- Job: collect the torque of three planet gears and pass it to a plastic output hub. Datum: the face towards the planets; distances run forwards.
- Planets: on steel pins of 4 mm, 12 long, at radius 10.5 and 120° apart. The pins stand 8 mm out behind the datum; the planets' middle is up to 4.65 mm behind it.
- Bearing: a fixed sintered bush with an 8 mm bore, from 4.1 to 16.1. Its flange, 16 across, faces the planets.
- Output hub: slides on from the front, sits from 16.3 to 26.3 on two flats 6 mm apart, and is drawn on by a central M3 screw that reaches back to 20.8.
- Room round the planets' end: 31.6 mm across.
- Load: 1.77 N m at a motor stall, either way, or 56 N on each pin.
- Quantity: 3,000 a year.

The part is a disc with a journal, turned from 303 stainless steel in one chucking so that both run true. The journal is 7.96 mm for the 8 mm bush.

The disc is 29 mm across and 4 mm thick. That leaves 2 mm of steel outside each pin hole and fills the length up to the bush's flange with 0.1 mm to spare. The holes are 0.02 mm under the pins' size for a press fit. Each pin sees 56 N × 4.65 mm = 260 N mm, or 41 MPa in bending.

The flats cover the last 10 mm. They are milled in the same set-up as the pin holes. The M3 thread is 7 mm deep, more than the 5.5 mm that the screw uses. Chamfers of 0.3 and 0.4 mm ease the disc and the journal into place.

CAD program (CadQuery, mm):

```python
"""Carrier."""

from math import cos, radians, sin
import cadquery as cq

PRESS = 0.02
M3 = 3
MODULE = 0.5
SUN_TEETH = 18
PLANET_TEETH = 24
ORBIT_R, PLANET_ANGLES = MODULE * (SUN_TEETH + PLANET_TEETH) / 2, (0, 120, 240)
PLANET_PIN = (4, 12)
CARRIER_D = 29
CARRIER_T = 4
CARRIER_L = 26.3
JOURNAL_D = 7.96
CARRIER_FLAT = 3
CARRIER_FLAT_L = 10
CARRIER_TAP = 7


def polar(r, angle):
    return r * cos(radians(angle)), r * sin(radians(angle))


def turned(*points):
    """A solid of revolution about z from its (radius, z) outline."""
    return cq.Workplane("XZ").polyline(points).close().revolve(360, (0, 0), (0, 1))


CARRIER_OUTLINE = [(0, 0), (CARRIER_D / 2 - 0.3, 0), (CARRIER_D / 2, 0.3), (CARRIER_D / 2, CARRIER_T - 0.3), (CARRIER_D / 2 - 0.3, CARRIER_T),
                   (JOURNAL_D / 2, CARRIER_T), (JOURNAL_D / 2, CARRIER_L - 0.4), (JOURNAL_D / 2 - 0.4, CARRIER_L), (0, CARRIER_L)]

flats = (
    cq.Workplane("XY", origin=(0, 0, CARRIER_L - CARRIER_FLAT_L))
    .rarray(1, 2 * CARRIER_FLAT + JOURNAL_D, 1, 2)
    .box(JOURNAL_D, JOURNAL_D, CARRIER_FLAT_L, centered=(True, True, False))
)

carrier = (
    turned(*CARRIER_OUTLINE)
    .cut(flats)
    .copyWorkplane(cq.Workplane("XY", origin=(0, 0, CARRIER_T)))
    .pushPoints([polar(ORBIT_R, a) for a in PLANET_ANGLES])
    .hole(PLANET_PIN[0] - PRESS)
    .copyWorkplane(cq.Workplane("XY", origin=(0, 0, CARRIER_L)))
    .pushPoints([(0, 0)])
    .hole(M3, CARRIER_TAP)
    .copyWorkplane(cq.Workplane("XY", origin=(0, 0, CARRIER_L)))
    .pushPoints([(0, 0)])
    .hole(2.5, CARRIER_TAP + 2)
)

result = carrier
```
